The box of a 155 mm high ward-cart drawer needs a front wall that carries both the visible front and the pull. Datum: top of the drawer's floor, at mid-width and at the floor's front edge.
- The sheet sides stand 567.8 mm apart inside and 136 mm high; their rims are plain for 15 mm from each end.
- The hollow front lies against the outer face. Its upper edge is at z 149, and its open back must be closed up to there.
- The front has M4 threads at x ±275, z 16.1 and 127.1, and must be adjustable by half a millimetre.
- The pull takes 4.2 mm tapping screws at x ±47.5, z 87.6, with 75 N forward on each.
- Two stiffening angles stand on the outer face at x ±55 to ±71.
- Hands reach over the top edge; wiped with alcohol.
- 4,000 a year.

This wall joins a steel box, so it is 0.91 mm DC01, laser cut, folded, spot welded and then coated with the box. A loose end also spares the body a deep four-sided pan, which is awkward to fold.

It rises to 149 mm, 13 mm above the sides, and so closes the front's hollow. The top edge is an open hem, which gives hands a round rim.

Three laps of 14 mm, one on the floor and one on each side, leave about 12 mm of flat for the welding electrodes. The side laps end at 127.7 mm, below the sides' rims.

The front's four holes are 5 mm for M4 screws, which gives the half millimetre of setting. The pull's two are 5.5 mm. Beside them the sheet stays flat for the stiffeners, which take the 150 N.

CAD program (OpenSCAD, mm):

```openscad
// Medium end.

$fn = 96;

T20 = 0.91;
BEND_R = 1.2;
HEM_R = 0.5;
HEM = 7;
M4_SET = 5;
TAPPING_CLEAR = 5.5;
FRONT_W = 590;
GAP = 3;
MEDIUM = 155;
FRONT_SCREW_X = 275;
FRONT_SCREW_IN = 22;
BOX_RISE = 5;
LAP = 14;
SIDE_LOWER = 18;
SIDE_SPACE = 13.2;
PULL_SCREWS = [for (x = [-1, 1]) [x * 47.5, 16]];
WALL_X = FRONT_W / 2 + GAP;
BOX_W = 2 * (WALL_X - SIDE_SPACE);

// Points of an arc about c, from angle a to angle b.
function arc(c, r, a, b) =
    let (n = ceil(abs(b - a) * $fn / 360))
    [for (i = [0:n]) let (t = a + (b - a) * i / n) c + r * [cos(t), sin(t)]];

// Across and up from the middle of a front.
function front_screws(height) =
    [for (x = [-1, 1], z = [-1, 1]) [x * FRONT_SCREW_X, z * (height / 2 - FRONT_SCREW_IN)]];

// Spot welded into the body by three laps; the upright ones end under the hem, which the punch must pass.
module make_drawer_back(height, lower = SIDE_LOWER) {
    width = BOX_W - 2 * T20;
    edge = BEND_R + T20;
    rim = height - lower - HEM_R - 2 * T20;
    side = height - (SIDE_LOWER + HEM) - HEM_R - 2 * T20;
    r = HEM_R + T20;

    // the bottom lap, the wall and its open hem
    rotate([90, 0, 90])
        linear_extrude(width - 2 * edge, center = true)
            polygon(concat(
                [[LAP, 0]],
                arc([edge, edge], edge, 270, 180),
                arc([r, rim], r, 180, 0),
                [[2 * r, rim - (HEM - r)], [2 * r - T20, rim - (HEM - r)]],
                arc([r, rim], HEM_R, 0, 180),
                arc([edge, edge], BEND_R, 180, 270),
                [[LAP, T20]]
            ));

    // the upright laps
    translate([0, 0, edge])
        linear_extrude(side - edge)
            polygon(concat(
                [[-width / 2, LAP]],
                arc([edge - width / 2, edge], edge, 180, 270),
                arc([width / 2 - edge, edge], edge, 270, 360),
                [[width / 2, LAP], [width / 2 - T20, LAP]],
                arc([width / 2 - edge, edge], BEND_R, 360, 270),
                arc([edge - width / 2, edge], BEND_R, 270, 180),
                [[T20 - width / 2, LAP]]
            ));
}

module holes(places, d) {
    for (p = places)
        translate([p[0], 0, p[1]])
            rotate([90, 0, 0])
                cylinder(h = 2 * LAP, d = d, center = true);
}

// As high as the front, so that its hem covers the front's cut edge and closes the hollow.
module make_drawer_end(height) {
    difference() {
        make_drawer_back(height, BOX_RISE);
        translate([0, 0, height / 2 - BOX_RISE - T20]) {
            holes(front_screws(height), M4_SET);
            holes(PULL_SCREWS, TAPPING_CLEAR);
        }
    }
}

make_drawer_end(MEDIUM);
```
